The rear end of an air-cooled motor needs a cover that houses its plugs and takes its cord and air fittings. Datum: the end shield's rear face, plus rearward; angles about the axis.

- Shield: 36.9 mm spigot with O-ring, 8 mm long, ending at the datum; 40 mm flange ahead of it.
- M3 tapped holes at radius 15 mm, 110 and 290°.
- Air inlet hole at radius 12 mm, 45°, sealed by an O-ring in the shield. This air must stay apart from the rest.
- Air returns at radius 11.75 mm, 137 and 153°.
- Plugs 5 mm high at radius 11 mm, 182 and 247°; earth screw on the axis, 3.5 mm high. Six cores need room to bend.
- Fittings: two M5 air fittings with 4 mm threads, one M10 × 1 cord gland with a 6 mm thread; hexagons up to 12.5 mm over corners.
- Inside 0.7 bar, but 4 bar in the air inlet and its O-ring; outside chips and dust.
- Stay within 46 mm diameter and 30 mm rearward.
- 300 a year.

Two air streams and the wiring share one small cover, so the inside is divided by what is left solid. Stainless 303 bar is turned to 40 mm, then milled from below and drilled from above.

The inlet is a 4.2 mm hole straight through solid metal at 45°, tapped M5 at its outer end. Opposite it, a fan-shaped room covers 150 to 252° and the axis. It takes in both plugs, the earth screw and the returning air, and leaves a 2.5 mm outer wall. At 19 mm deep it lets the cores bend down to their plugs.

The gland sits at 150° and the outlet at 250°, both at 12 mm radius, so the hexagons clear each other. The 6.5 mm top holds the full threads.

A 37 mm bore centres on the shield's spigot. Its floor, not its rim, seats, which closes the inlet's O-ring. Two 3.4 mm screw holes run through solid metal, with O-ring seats at the floor.

CAD program (FreeCAD, mm):

```python
"""Rear cover. z = 0 is its rim, 7.9 mm ahead of the datum (the shield's rear face); z points rearward."""

import FreeCAD as App
import Part
from FreeCAD import Vector
from math import cos, radians, sin

MOTOR_D, MOTOR_L = 40, 121.5
LEAD_IN = 0.5
CORD = 1
CORD_GAP = 0.8
M3_CLEAR = 3.4
CASE_L, BAND_FLANGE_L, SEAM = 87, 1, 0.15
PORT_R = 12
INLET_AT, GLAND_AT, OUTLET_AT = (PORT_R, 45), (PORT_R, 150), (PORT_R, 250)
COVER_SCREWS_AT = [(15, 110), (15, 290)]
COVER_SEAM = 0.1  # the cover's floor, not its rim, seats on the shield
COVER_SEAT_D = 37
COVER_SEAT_L = 8
SCREW_O_RING_D = 3.5
SCREW_SEAT_D = SCREW_O_RING_D + 2 * CORD
COVER_L = MOTOR_L - CASE_L - BAND_FLANGE_L - COVER_SEAM
COVER_TOP, ROOM_FROM, ROOM_TO, ROOM_MARGIN = 6.5, GLAND_AT[1], 252, 5.5
COVER_EDGE = 0.8
cover_floor = COVER_SEAT_L - COVER_SEAM
PORT_TAP_D, PORT_TAP_PITCH = 5, 0.8
GLAND_TAP_D = 10


def polar(r, angle, z=0):
    return Vector(r * cos(radians(angle)), r * sin(radians(angle)), z)


def turned(points):
    """A turned piece from half of its section, given as (radius, z)."""
    corners = [Vector(r, 0, z) for r, z in points]
    section = Part.Face(Part.makePolygon(corners + corners[:1]))
    return section.revolve(Vector(0, 0, 0), Vector(0, 0, 1), 360)


def rounded_sector(r, start, end, margin, z):
    """A sector of a disc, grown by margin all round."""
    middle = (start + end) / 2
    apex = Vector(0, 0, z)
    first, last = polar(r, start, z), polar(r, end, z)
    a = apex + polar(margin, start - 90)
    b = first + polar(margin, start - 90)
    c = polar(r + margin, start, z)
    d = polar(r + margin, end, z)
    e = last + polar(margin, end + 90)
    f = apex + polar(margin, end + 90)
    edges = [
        Part.LineSegment(a, b).toShape(),
        Part.Arc(b, first + polar(margin, start - 45), c).toShape(),
        Part.Arc(c, polar(r + margin, middle, z), d).toShape(),
        Part.Arc(d, last + polar(margin, end + 45), e).toShape(),
        Part.LineSegment(e, f).toShape(),
        Part.Arc(f, apex + polar(margin, middle + 180), a).toShape(),
    ]
    return Part.Face(Part.Wire(edges))


outer_r, seat_r = MOTOR_D / 2, COVER_SEAT_D / 2
cover = turned([
    (outer_r - SEAM, 0),
    (outer_r, SEAM),
    (outer_r, COVER_L - COVER_EDGE),
    (outer_r - COVER_EDGE, COVER_L),
    (0, COVER_L),
    (0, cover_floor),
    (seat_r, cover_floor),
    (seat_r, LEAD_IN),
    (seat_r + LEAD_IN, 0),
])

room = rounded_sector(PORT_R, ROOM_FROM, ROOM_TO, ROOM_MARGIN, cover_floor)
cover = cover.cut(room.extrude(Vector(0, 0, COVER_L - COVER_TOP - cover_floor)))

# the inlet is drilled through, its thread plain at the major diameter
cover = cover.cut(Part.makeCylinder((PORT_TAP_D - PORT_TAP_PITCH) / 2, COVER_L + 1, polar(*INLET_AT)))
cover = cover.cut(Part.makeCylinder(PORT_TAP_D / 2, COVER_TOP + 1, polar(*INLET_AT, COVER_L - COVER_TOP)))

for at, d in ((OUTLET_AT, PORT_TAP_D), (GLAND_AT, GLAND_TAP_D)):
    cover = cover.cut(Part.makeCylinder(d / 2, COVER_TOP + 2, polar(*at, COVER_L - COVER_TOP - 1)))

for at in COVER_SCREWS_AT:
    cover = cover.cut(Part.makeCylinder(M3_CLEAR / 2, COVER_L + 1, polar(*at)))
    # O-ring seat, sunk into the floor
    cover = cover.cut(Part.makeCylinder(SCREW_SEAT_D / 2, 2 * CORD_GAP, polar(*at, cover_floor - CORD_GAP)))

result = cover.removeSplitter()
Part.show(result)
```
